A camera mast rises out of a fixed square tube, and rain must not get in at the tube's open top. Design the cover that travels with the mast. We build 60 columns a year.

Everything is measured down from the underside of the mast's top plate:
- The fixed tube is 156 mm square, with corners chamfered by 17 mm. Its top is 8 mm down with the mast lowered, 308 mm down when raised.
- The robot's roof is 452 mm down with the mast lowered.
- An outer shroud leaves 182 mm clear inside.
- Four M4 screws come through the top plate at ±78.5 mm both ways, with 8.5 mm of thread to spare.
- The lower end takes a bonded rubber lip, 3 mm thick.
- It carries only its own weight and wind, and it shows.

Rain stays out as long as the cover still overlaps the tube with the mast fully up. That asks for more than 308 mm, and I make it 326 mm, an overlap of 18 mm. Lowered, it ends well above the roof.

The section is a 170 mm square extrusion in 6063-T6 with 2.5 mm walls. It runs 4.5 mm clear of the tube's flats and fits inside the shroud. The four screw ports sit in the corners, where the tube's chamfers leave room for them: about 8 mm remains between port and tube. They are tapped M4, 12 mm deep, from the top only.

An extruded box has no seam to leak or to dress before painting, and every piece needs just two saw cuts and four threads. Its square lower end gives the rubber lip a flat face to bond to.

The model, in OpenSCAD:

```openscad
// Sleeve. z is the height above the floor with the mast lowered; the underside of the top plate is at 930.

$fn = 96;

eps = 0.01;

CORE = 3.3;  // M4
MAST_TOP = 930;
SLEEVE = 170;
SLEEVE_WALL = 2.5;
SLEEVE_R = 6;
SLEEVE_Z = 604;
SLEEVE_PORT = 78.5;
PORT_WALL = 3;

// Four holes at the corners of a rectangle.
function four(x, y) = [[x, y], [-x, y], [-x, -y], [x, -y]];

module hole(points, d, depth) {
    for (p = points)
        translate([p[0], p[1], -depth])
            cylinder(d = d, h = depth + eps);
}

module rounded(width, length, radius) {
    offset(r = radius)
        square([width - 2 * radius, length - 2 * radius], center = true);
}

// The wall around a screw port, running out into the corner.
module port_wall(size) {
    r = size / 2 + PORT_WALL;
    circle(r);
    translate([0, -r])
        square([20, 2 * r]);
}

// An extruded section with a screw port in each corner.
module sleeve_section() {
    inside = SLEEVE - 2 * SLEEVE_WALL;
    ports = four(SLEEVE_PORT, SLEEVE_PORT);

    difference() {
        rounded(SLEEVE, SLEEVE, SLEEVE_R);
        difference() {
            rounded(inside, inside, SLEEVE_R - SLEEVE_WALL);
            for (p = ports)
                translate(p)
                    rotate(atan2(p[1], p[0]))
                        port_wall(CORE);
        }
        for (p = ports)
            translate(p)
                circle(d = CORE);
    }
}

module sleeve() {
    difference() {
        translate([0, 0, SLEEVE_Z])
            linear_extrude(height = MAST_TOP - SLEEVE_Z)
                sleeve_section();
        translate([0, 0, MAST_TOP])
            hole(four(SLEEVE_PORT, SLEEVE_PORT), 4, 12);
    }
}

sleeve();
```
